Design the upper side member of a switchgear cell's frame, one for each side, 1,200 a year. It joins front and rear post at the top, and the housing is slung from it.

x runs in from the cell's side, y from the front, z from the floor. The posts fill y 0 to 50 and 950 to 1,000. Their side walls are 2 mm thick, with flat inner faces at x 2. At z 1,780 to 1,860 each post has a slit, open to x 5, through which a flat sheet can pass along that inner face. Corner plates begin at x 5 and end at y 4. The next cell touches at x 0. A wiring duct rests on the top, level with the posts at z 1,860, as far back as y 102.

Four hooks lift the empty 105 kg, two on each side. Count on only two of them carrying: 515 N each. Indoor use, no heating.

Nothing may stand out toward the next cell, so the joint goes inside the posts. The web runs on at both ends as a flat ear, 70 mm high, through the slit and along the post's side wall. Four countersunk rivets an end, their heads flush in the post's wall, then work in shear.

Between the posts the tie is a channel, 80 high with 30 mm flanges, turret punched and folded from 2 mm galvanised DX51D. Its top is level with the posts, so the duct lies flat. It is the same end for end, and one piece serves both sides.

Two 25 mm holes in the web take the hooks, 340 mm either side of the middle. That is 135 mm from the nearer joint, which keeps the bending low: 515 x 135 x 815 / 950 = 59,600 N·mm. On about 6,100 mm³ at the hole it comes to 10 N/mm², against a yield of 140, a cautious figure, as DX51D promises none. This holds for slings that hang upright from a lifting frame: leaning ones pull harder, and bend the thin web inward.

The part in build123d (millimetres):

```python
"""Side top tie. The origin is at the cell's x 2, y 500, z 1,780; here x runs upward, y along the cell's depth and z inward."""

from itertools import pairwise
from build123d import *

DEPTH = 1000
T = 2
BEND_R = 2
SEAM = 0.5  # between edges that butt
EAR = BEND_R + T + 1  # a flat ear or a relief keeps this far from the outside of a bend
RIVET_HOLE = 5
SIDES = (-1, 1)
UP = (0, 0, 1)
POST_D = 50
HEADER_H = 80
MARGIN = 15  # rivet to the channel's edge; the ear's edge is EAR nearer
SIDE_FLANGE = 30
SIDE_RAIL_H = 50
SIDE_RIVET_PITCH = 18
LIFT_HOLE, LIFT_Y = 25, 340  # for four sling hooks, in the top ties' webs


class Folded(BaseSketchObject):
    """Section of a folded sheet, t thick with inside radius r: the metal lies left of the path."""

    def __init__(self, *path, t=T, r=BEND_R):
        near = [Vector(p) for p in path]
        lefts = [Vector(UP).cross(b - a).normalized() for a, b in pairwise(near)]
        turns = list(zip(lefts[:1] + lefts, lefts + lefts[-1:]))
        far = [p + (a + b) * t / (1 + a.dot(b)) for p, (a, b) in zip(near, turns)]
        radii = [r + t if a.cross(b).Z > 0 else r for a, b in turns[1:-1]]
        face = Face(Wire.make_polygon(near + far[::-1]))
        for corner, radius in zip(near[1:-1] + far[1:-1], radii + [2 * r + t - other for other in radii]):
            face = face.fillet_2d(radius, [face.vertices().sort_by_distance(corner)[0]])
        super().__init__(face)


def facing(axis, points):
    return [Plane(p, z_dir=axis).location for p in points]


def holes(d, axis, points):
    """Round holes through the one wall that each point lies on."""
    with Locations(*facing(axis, points)):
        Cylinder(d / 2, 4 * T, mode=Mode.SUBTRACT)


def block(xs, ys, zs, mode=Mode.ADD):
    with Locations((min(xs), min(ys), min(zs))):
        Box(*[abs(b - a) for a, b in (xs, ys, zs)], align=Align.MIN, mode=mode)


def side_rivets(height):
    """Rivets at one end of a side member: across the post's side wall, and up from the member's lower edge."""
    rows = (MARGIN, height - MARGIN) if height > SIDE_RAIL_H else (height / 2,)
    return [((POST_D + s * SIDE_RIVET_PITCH) / 2, z) for s in SIDES for z in rows]


def side_member(height, lower, upper):
    """A channel with x upward and z inward, whose web ends in a flat ear inside each post."""
    with BuildPart() as member:
        with BuildSketch(Plane.XZ):
            Folded((0, lower), (0, 0), (height, 0), (height, upper))
        extrude(amount=DEPTH / 2 - POST_D - SEAM, both=True)
        block((EAR, height - EAR), (EAR - DEPTH / 2, DEPTH / 2 - EAR), (0, T))
        holes(RIVET_HOLE, UP, [(x, s * (DEPTH / 2 - y)) for y, x in side_rivets(height) for s in SIDES])
    return member.part


with BuildPart() as tie:
    add(side_member(HEADER_H, SIDE_FLANGE, SIDE_FLANGE))
    holes(LIFT_HOLE, UP, [(HEADER_H / 2, s * LIFT_Y) for s in SIDES])

result = tie.part
```
